A sensor tower is bolted to a vehicle's roof through thin square tubes that run under the roof sheet. Without support inside, each bolt would squeeze its tube flat. Datum: underside of the tube, on the bolt's axis.

- Aluminium tube 25.4 mm square, wall 1.6 mm, with a 9.8 mm hole through top and bottom.
- M6 bolt from below, tightened to 3 kN.
- The roof sheet lies flat on the tube's top face, at 25.4 mm, so nothing may stand above it.
- The part must stay in place when the bolt is out.
- Dry, under the roof.
- 400 a year.

The bolt's force should pass from the roof sheet to the bolt head without bending the tube's walls. A sleeve as long as the tube is high, 25.4 mm, does that.

Its outside is 9.525 mm, a stock bar size that drops into the 9.8 mm holes. The bore is 6.6 mm for the M6 bolt. Between them lie 37 mm² of metal, so 3 kN gives 81 MPa. That leaves some margin even where welding has softened the 6061.

Welding holds the sleeve when the bolt is out, and aluminium suits the tube. The top outer edge has a 1 mm chamfer. The bead must fill that groove, because the sleeve's own rim is under 0.5 mm wide there. It is then dressed flush, so the roof sheet still sits flat. The piece is drilled and parted from the bar.

CAD program (build123d, mm):

```python
"""Stringer sleeve."""

from build123d import *

POST = 25.4
CLEAR = {3: 3.4, 4: 4.5, 5: 5.5, 6: 6.6, 8: 9, 10: 10.2, 12: 12.2}  # screw holes
SLEEVE = {6: 9.525, 8: 12.7, 10: 17.462, 12: 17.462}
WELD_EDGE = 1
BASE = (Align.CENTER, Align.CENTER, Align.MIN)


def spacer(d, bore, length, edge=0.0):
    with BuildPart() as ring:
        Cylinder(d / 2, length, align=BASE)
        Cylinder(bore / 2, length, align=BASE, mode=Mode.SUBTRACT)
        if edge:
            chamfer(ring.edges().filter_by(GeomType.CIRCLE), edge)
    return ring.part


screw = 6
length = POST
bore = None
edge = WELD_EDGE

with BuildPart() as sleeve:
    add(spacer(SLEEVE[screw], bore or CLEAR[screw], length))
    chamfer(sleeve.faces().sort_by(Axis.Z)[-1].outer_wire().edges(), edge)

result = sleeve.part
```
